- Links an encoder's common track to its two signal tracks as the rotor turns.
- Datum: shaft axis, board top (z = 0).
- Rotor underside at z 1.95, with four 0.7 mm pegs at radius 3.95 mm, 90° apart, the first at -64°. Their heads are 1.1 mm wide and 0.15 mm thick.
- Tracks flush in a plastic floor at z 1.5, radius 3.9 to 4.45 mm: the common one spans 100°, the signal ones one quarter turn each, with a cycle of 18°.
- Bearing pads fill the height between floor and rotor out to radius 3.25 mm; the outer wall is at 4.8 mm.
- Contact force about 0.1 N a finger; total lift must stay below 0.6 N, the least force that holds the rotor down.
- Turns both ways, 10,000 turns, greased; 0.5 mA at 5 V, damp air.
- 500,000 a year.

Fingers must stand a whole number of 18° cycles apart, and 90° is exactly five. Four fingers therefore keep one on the common track and one passing over each signal track.

Everything is one stamping of phosphor bronze, 0.08 mm thick and silver plated. A narrow ring, 6.8 mm inside, clears the bearing pads by 0.15 mm. Four spokes carry the peg holes, and an arm runs from each spoke round the track.

An arm is 0.65 mm wide and drops over 2.5 mm to the floor. Formed 6° beyond its working position, it is pushed back by 0.26 mm. A plain cantilever of 0.5 N/mm would then press with 0.13 N; the spoke gives a little, so about 0.1 N remains, or 0.4 N of lift in all.

A 0.1 mm slit splits each arm into two tines, so one can lose contact on a speck while the other holds. The V-shaped heel is rounded to 0.33 mm where it touches and rises on both sides, so it slides either way without digging in.

The part in CadQuery (millimetres):

```python
"""Wiper."""

import math
import cadquery as cq

PLAY = 0.1
ROOM_D = 9.6
FLOOR_Z = 1.5
BEARING_OUT = 6.5
FINGERS = 4
ROTOR_Z = 1.95
PEG_HOLE = 0.72
WIPER_PEG_R = 3.95
WIPER_T, WIPER_R, WIPER_RING, ARM_IN, ARM_OUT, ARM_L = 0.08, 0.25, 3.7, 3.85, 4.5, 2.5
WIPER_BORE = BEARING_OUT + 3 * PLAY                             # ring and peg heads run clear of the base's pads
SLIT_W, SLIT_ANGLE = 0.1, -28
HEEL_W = 0.9
HEEL_SLOPE = 30
TOE_ANGLE = 6
SPOKE_ANGLE = -64
SPOKE_ARC = 22


def sector(inner, outer, start, end):
    def at(r, angle):
        return r * math.cos(math.radians(angle)), r * math.sin(math.radians(angle))

    middle = (start + end) / 2
    return (
        cq.Workplane("XY")
        .moveTo(*at(inner, start))
        .lineTo(*at(outer, start))
        .threePointArc(at(outer, middle), at(outer, end))
        .lineTo(*at(inner, end))
        .threePointArc(at(inner, middle), at(inner, start))
        .close()
        .extrude(ROTOR_Z)
    )


def folded(plane, path, t, r, width):
    """Strip of thickness t, bent at the inside radius r along its middle line."""
    def beside(point, slope, distance):
        return point[0] - distance * math.sin(slope), point[1] + distance * math.cos(slope)

    slopes = [math.atan2(z1 - z0, y1 - y0) for (y0, z0), (y1, z1) in zip(path, path[1:])]
    upper, lower = [], []
    for point, a, b in zip(path[1:-1], slopes, slopes[1:]):
        turn = math.copysign(1, b - a)
        middle = (a + b) / 2
        center = beside(point, middle, turn * (r + t / 2) / math.cos((b - a) / 2))
        for arcs, side in ((upper, 1), (lower, -1)):
            radius = r + t / 2 - turn * side * t / 2
            arcs.append([beside(center, slope, -turn * radius) for slope in (a, middle, b)])

    strip = cq.Workplane(plane).moveTo(*beside(path[0], slopes[0], t / 2))
    for start, middle, end in upper:
        strip = strip.lineTo(*start).threePointArc(middle, end)
    strip = strip.lineTo(*beside(path[-1], slopes[-1], t / 2))
    strip = strip.lineTo(*beside(path[-1], slopes[-1], -t / 2))
    for start, middle, end in reversed(lower):
        strip = strip.lineTo(*end).threePointArc(middle, start)
    strip = strip.lineTo(*beside(path[0], slopes[0], -t / 2))
    return strip.close().extrude(width / 2, both=True)


def wiper_path():
    """Middle line of an arm, from the plate to the toe; the rounded heel presses on the floor along the x axis; free, the arm is bent 6° further."""
    heel = FLOOR_Z + WIPER_R + WIPER_T - (WIPER_R + WIPER_T / 2) / math.cos(math.radians(HEEL_SLOPE))
    plate, knee = ROTOR_Z - WIPER_T / 2, heel + HEEL_W / 2 * math.tan(math.radians(HEEL_SLOPE))
    return [(-ARM_OUT, plate), (-ARM_L, plate), (-HEEL_W / 2, knee), (0, heel), (HEEL_W / 2, knee)]


def wiper_plan():
    """A quarter of the plate: its spoke, and its arm, which is slit into twin tines."""
    middle = (ARM_IN + ARM_OUT) / 2
    return (
        sector(ARM_IN, ARM_OUT, SPOKE_ANGLE, TOE_ANGLE)
        .cut(sector(middle - SLIT_W / 2, middle + SLIT_W / 2, SLIT_ANGLE, TOE_ANGLE))
        .union(sector(WIPER_RING, ARM_OUT, SPOKE_ANGLE - SPOKE_ARC / 2, SPOKE_ANGLE + SPOKE_ARC / 2))
    )


arm = wiper_plan().intersect(folded("YZ", wiper_path(), WIPER_T, WIPER_R, ROOM_D))

p = (
    cq.Workplane("XY", origin=(0, 0, ROTOR_Z))
    .circle(WIPER_RING)
    .circle(WIPER_BORE / 2)
    .extrude(-WIPER_T)
)
for i in range(FINGERS):
    p = p.union(arm.rotate((0, 0, 0), (0, 0, 1), i * 360 / FINGERS))

pegs = (
    cq.Workplane("XY")
    .polarArray(WIPER_PEG_R, SPOKE_ANGLE, 360, FINGERS)
    .circle(PEG_HOLE / 2)
    .extrude(ROTOR_Z)
)

result = p.cut(pegs)
```
